- A glowing band round each front corner of a driverless tugger shows people which way it will move.
- Datum: middle of the nose x = 0, end wall y = 0, front at −y.
- The band lies between two flat steel plates 20 mm apart. Its outside continues the skirt below: front face at y = −228, side face at x = 366, and a 45° facet from (300, −228) to (366, −162).
- A scanner's shade takes the room up to x = 108.
- Three M5 screws pass through from the upper plate to nuts below, at (140, −194), (278, −194) and (328, −26).
- Light comes from an adhesive LED tape, 10 mm high and 2.5 mm thick, which needs a smooth edge inside the body.
- Left and right corners are mirror images; both ends of the robot have them. 480 a year.
- Indoor use, knocks from boxes and shoes.

At this number a mould isn't worth having, and the shape is flat in plan. So I cut it from 20 mm acrylic sheet by laser. Cast sheet sold as 20 mm may be 2.4 mm thicker or thinner, but the screws that hold the upper plate to the end wall give it only 0.75 mm of play up or down. The order therefore asks for 19.5 to 20.5 mm, and the sheet is measured before cutting. The cut edge comes out clear: light enters at the back edge and leaves at the front without polishing.

The band is 52 mm wide all round. That puts all three screws inside the material and lets the light of neighbouring LEDs overlap before it reaches the outside. Clear acrylic doesn't scatter it, though: through the edge as cut, people would see a row of dots. So the outer edge is rubbed matt with 240-grit paper after cutting; the inner edge stays clear for the tape. The inner edge runs parallel to the outer one, so the tape follows it in three straight runs.

The screw holes are 6.5 mm for M5. The strip is some 440 mm long round the corner, and acrylic grows about 0.9 mm over that length in 30 °C; the play keeps the screws from splitting it.

One end stops at x = 110, 2 mm clear of the shade, and the other 4 mm short of the end wall. With plain holes and no top or bottom, the same piece turned over fits the opposite corner.

The model below is drawn at 20 mm; comments in it give the thickness limits and the matt outer edge.

The part in CadQuery (millimetres):

```python
"""Light strip."""

import math
import cadquery as cq

COVER_HOLE = 6.5
NOSE_L = 228
SKIRT_X = 366
SKIRT_CORNER = 66
LIGHT_X, LIGHT_H, LIGHT_W = 110, 20, 52  # cast acrylic sheet, 19.5 to 20.5 thick, measured before cutting
SLOT_HOLES = [(140, -194), (278, -194), (328, -26)]


def nose_plan(half_w, corner, inset=0):
    """Right half of a nose tier in plan, from its front corner to the end wall."""
    shift = inset * math.tan(math.radians(22.5))
    return [(half_w - corner - shift, inset - NOSE_L), (half_w - inset, corner - NOSE_L + shift), (half_w - inset, 0)]


def light_band(outer, inner):
    """Plan of the right light strip between two insets from the skirt's face."""
    sides = [[(LIGHT_X, inset - NOSE_L), *nose_plan(SKIRT_X, SKIRT_CORNER, inset)[:2], (SKIRT_X - inset, -4)] for inset in (outer, inner)]
    return sides[0] + sides[1][::-1]


# After cutting, the outer edge is rubbed matt with 240 grit; the inner edge stays clear for the tape
diffuser = (
    cq.Workplane("XY")
    .polyline(light_band(0, LIGHT_W))
    .close()
    .extrude(LIGHT_H / 2, both=True)
    .faces(">Z")
    .workplane(origin=(0, 0, 0))
    .pushPoints(SLOT_HOLES)
    .hole(COVER_HOLE)
)

result = diffuser
```
